Design a cover for the open side of a small hydraulic cylinder on a toy robot arm, the side that faces its pivot. The cylinder lies between two 2.5 mm side plates whose middles are 21 mm apart; measured back from the barrel's flange, each has a tab 10 mm long, centred at 42 mm, that stands 3.5 mm above the edge on which the cover rests. The plates rise above that edge from 9 mm forward, and again, in the tighter of two versions, from 62.5 mm back, and one cover should fit both versions. It bears no load but children's fingers, must go on without glue, and is needed 60,000 times a year.

This is a skin, so it is die-cut from 2 mm foam board, light and printed in the sheet.

Its length comes from the two rises in the side plates. It runs from 10 to 61 mm behind the flange, which leaves 1 mm in front and 1.5 mm at the back in the tighter version. The same piece then fits both cylinders, and the child cannot mix them up.

It is 30 mm wide. The side plates measure 23.5 mm over their outer faces, so the cover overhangs them by 3.25 mm each side. That keeps some foam outside the slots.

Two slots of 9.5 x 2.42 mm, 21 mm apart, are pushed over the tabs. They are 0.5 mm short, and the foam's grip is the only fastening. The tabs end 1.5 mm above the cover. The corners have a 2 mm radius, since a sharp foam corner soon frays.

CAD program (CadQuery, mm):

```python
"""Inner case."""

import cadquery as cq

T = 2.5  # fibreboard, bought with its face printed
FOAM = 2
GRIP = 0.08  # a slot is this much narrower than its tab is thick
FOAM_GRIP = 0.5  # a slot in foam is this much shorter than its tab, and holds by that
TAB = 10
COVER_R = 2
FORE_Y = 10.5  # to the middle of a side plate
CASE_COVER_W, CASE_COVER_TO = 30, -10
INNER_TAB = -42
INNER_FROM = -61

result = (
    cq.Workplane("XY")
    .center((INNER_FROM + CASE_COVER_TO) / 2, 0)
    .rect(CASE_COVER_TO - INNER_FROM, CASE_COVER_W)
    .extrude(FOAM)
    .edges("|Z")
    .fillet(COVER_R)
    .cut(
        cq.Workplane("XY")
        .pushPoints([(INNER_TAB, s * FORE_Y) for s in (-1, 1)])
        .rect(TAB - FOAM_GRIP, T - GRIP)
        .extrude(FOAM)
    )
)
```
